- Guides the locking pin of a robot joint's brake and takes the blow when a turning star strikes it.
- Datum: the joint's axis and the face of a 10 mm cast aluminium web, which may be machined.
- The pin is hardened, 4.96 mm across, with its axis radial and 7 mm above the web. It moves 4 mm.
- The star is 46 mm across and turns at pin height.
- A solenoid stands behind the guide and must take none of the blow.
- Blow: about 1.5 kN by estimate, square to the pin and parallel to the web.
- A circuit board lies 20 mm above the web.
- 600 a year.

The blow should enter the web as close to the star as possible. I place a steel block 0.3 mm outside the star's tips, so the pin sticks out no further than it must.

The block is 8 mm thick, 22 mm long and 13.5 mm high, with round ends that suit an end-milled recess. It is milled from 42CrMo4 flat bar, so the edge of the bore isn't hammered open. The pin presses on it with 1,500 / (5 × 8) = 38 MPa on average. But the star strikes the pin about 2.15 mm outside the block, 6.15 mm from the middle of the bore, so the bore's edge sees 37.5 × (1 + 6 × 6.15 / 8) = 210 MPa, which this steel bears.

Its foot stands 2 mm deep in the web, which takes the thrust endways. The tipping moment about the middle of that foot is 1,500 × 8 = 12 N m; over 18 mm it pulls the far M3 screw with 670 N. The pin's bore is reamed to 5 mm, with a small countersink toward the solenoid to lead the pin in.

The model, in CadQuery:

```python
"""Large brake guide. The pin slides in it, close by the star. z = 0 is the web's face; x = 0 is the block's middle, 27.3 from the joint's axis, which lies toward -x."""

import cadquery as cq

CLEAR = {2: 2.4, 3: 3.4, 4: 4.5, 5: 5.5, 6: 6.6, 8: 9}
SLOT_DEPTH = 2

pin_d = 5
guide_l = 22
guide_w = 8
guide_screw = 3
solenoid_h = 14
guide_h = (solenoid_h + pin_d) / 2 + 2

# A round-ended outline along y.
guide = (
    cq.Workplane("XY", origin=(0, 0, -SLOT_DEPTH))
    .slot2D(guide_l, guide_w, 90)
    .extrude(SLOT_DEPTH + guide_h)
    .faces("<Z")
    .edges()
    .chamfer(0.3)
)

# The screws' holes.
guide = (
    guide.copyWorkplane(cq.Workplane("XY", origin=(0, 0, guide_h)))
    .rarray(1, guide_l - guide_w, 1, 2)
    .hole(CLEAR[guide_screw])
)

# The pin's bore, countersunk on the solenoid's side.
guide = (
    guide.copyWorkplane(cq.Workplane("YZ", origin=(guide_w / 2, 0, 0)))
    .pushPoints([(0, solenoid_h / 2)])
    .cskHole(pin_d, pin_d + 0.6, 90)
)

result = guide
```
